- Iron body of the rotor in a four-pole induction motor, 50 Hz, about 1,385 rpm.
- It turns inside a stator of 52.0 mm bore and 120 mm length, with 24 slots open toward the rotor. The air gap is to be 0.3 mm.
- A steel shaft with a 20.03 mm seat is pressed through it and takes 2.1 N m.
- Aluminium conductors are cast through the core under pressure, and joined at each end by a ring of 25 mm bore and 50.8 mm outside diameter. The metal must not escape at the rim.
- The torque should be smooth, without locking to the stator's slots.
- Runs in oil; 3,000 a year.

The core is stamped from M400-50A sheet and interlocked to a 120 mm stack, 51.4 mm across, which leaves the 0.3 mm gap.

Eighteen slots take the cast bars. Each is a tapered drop, 4.8 mm wide near the rim and 2.2 mm at its foot, so the iron between two slots stays about 3.1 mm wide all the way in. The slots are closed: a 0.5 mm bridge remains at the rim of the finished core and keeps the molten aluminium in. The stack is cast with grinding stock on it, so the bridge is thicker while it holds the pressure.

Each lamination is turned a little against the last, 15° over the length. That is one pitch of the stator's 24 slots, so no bar ever lies under one slot mouth for its whole length, and the pull evens out.

The bore is ground to 20.00 mm after casting, for a 0.03 mm press on the shaft. Between bore and slots 4.4 mm of iron remains.

The part in CadQuery (millimetres):

```python
"""Rotor core."""

import cadquery as cq
from math import acos, cos, degrees, radians, sin

STATOR_BORE = 52
STACK = 120
AIR_GAP = 0.3
BARS, SKEW, BAR_OUTER, BAR_INNER = 18, 15, (22.8, 4.8), (15.5, 2.2)  # a bar's two rounds: from the axis, across
ROTOR_SEAT = 20
ROTOR_D = STATOR_BORE - 2 * AIR_GAP


def polar(r, angle):
    return r * cos(radians(angle)), r * sin(radians(angle))


def tube(bore, d, z0, z1):
    return cq.Workplane("XY", origin=(0, 0, z0)).circle(d / 2).circle(bore / 2).extrude(z1 - z0)


def bars():
    (outer, wide), (inner, narrow) = BAR_OUTER, BAR_INNER
    lean = degrees(acos((narrow - wide) / 2 / (outer - inner)))
    big, small = [
        [(r + x, y) for x, y in (polar(d / 2, a) for a in (lean, back, -lean))]
        for r, d, back in ((outer, wide, 0), (inner, narrow, 180))
    ]
    skewed = (
        cq.Workplane("XY")
        .moveTo(*big[0])
        .threePointArc(big[1], big[2])
        .lineTo(*small[2])
        .threePointArc(small[1], small[0])
        .close()
        .twistExtrude(STACK, SKEW)
    )
    return [skewed.rotate((0, 0, 0), (0, 0, 1), i * 360 / BARS) for i in range(BARS)]


stock = 0
bore_stock = 0

core = tube(ROTOR_SEAT - 2 * bore_stock, ROTOR_D + 2 * stock, 0, STACK)
for bar in bars():
    core = core.cut(bar)

result = core
```
